A welding boom is driven along 5,000 mm by a pinion of module 3, 20 teeth and 20° pressure angle, with a face 24 mm wide. The toothed track is made in five equal lengths, 200 a year, set end to end on the boom's flat side, an 8 mm steel wall. The pinion's axis lies 30 mm above the pitch line. A plate passes 50 mm out from the wall, so nothing may stand beyond that. The drive pushes with 5 kN, at most 7.5 kN, and speed must stay even across the joints. The teeth run open in a dusty shop, with grease.

Even speed across the joints decides the length. Each piece has 108 whole pitches, 1,017.9 mm, and ends in the middle of a tooth gap. It is cut 0.4 mm short, so neighbours can be set to pitch without touching. Five give 5,089 mm.

The bar is C45, 25 mm wide, 1 mm more than the pinion, and 40 mm high. At 7.5 kN the tooth root sees about 7,500 / (24 x 3 x 0.48) = 217 MPa, which C45 bears without hardening. The flanks do not: at 5 kN the pressure on them is about 190 x 2.5 x √(5,000 / (24 x 60)) = 885 MPa, and soft C45 endures some 550 MPa. Left soft, the teeth would pit and wear, the sooner for the dust. So they are induction hardened to just below their roots, to 50 to 55 HRC, good for about 1,100 MPa. The heat bows the bar, so each length is straightened before it is fitted. The pinion's flanks bear the same pressure, and its designer is asked to harden them to the same 50 to 55 HRC. The gaps are cut 0.2 mm wider than half a pitch, for backlash.

Four countersunk M8 holes, 20 mm below the pitch line, hold each length to the wall. At about 16 kN of preload and a friction of 0.15 they grip with 9.6 kN. The heads lie flush, clear of the passing plate.

The model, in CadQuery:

```python
"""Rack. Its pitch line is the x axis; each end lies in the middle of a gap."""

import math
import cadquery as cq

MODULE = 3
PRESSURE_ANGLE = 20
BACKLASH = 0.2
RACK_W = 25
RACK_H = 40
RACK_TEETH = 108
RACK_SCREWS = (-450, -150, 150, 450)
TOOTH_PITCH = math.pi * MODULE
RACK_L = RACK_TEETH * TOOTH_PITCH
RACK_SCREW_Y = -RACK_H / 2
CLEAR = {4: 4.5, 5: 5.5, 6: 6.6, 8: 9, 10: 11, 12: 13.5, 16: 17.5, 20: 22}  # ISO 273
SUNK_HEAD = 2.24  # ISO 10642, times the thread


# Once cut, the teeth are induction hardened to just below their roots, to 50 to 55 HRC, and the bar is straightened
slope, half = math.tan(math.radians(PRESSURE_ANGLE)), TOOTH_PITCH / 4 - BACKLASH / 2
end, root = RACK_L / 2 - 0.2, -1.25 * MODULE
tooth = [
    (-half + root * slope, root),
    (-half + MODULE * slope, MODULE),
    (half - MODULE * slope, MODULE),
    (half - root * slope, root),
]
teeth = [((i + 0.5) * TOOTH_PITCH - RACK_L / 2 + x, y) for i in range(RACK_TEETH) for x, y in tooth]

rack = (
    cq.Workplane("XY")
    .polyline([(-end, MODULE - RACK_H), (-end, root), *teeth, (end, root), (end, MODULE - RACK_H)])
    .close()
    .extrude(RACK_W)
    .faces(">Z")
    .workplane(origin=(0, 0, 0))
    .pushPoints([(x, RACK_SCREW_Y) for x in RACK_SCREWS])
    .cskHole(CLEAR[8], SUNK_HEAD * 8, 90)
)

result = rack
```
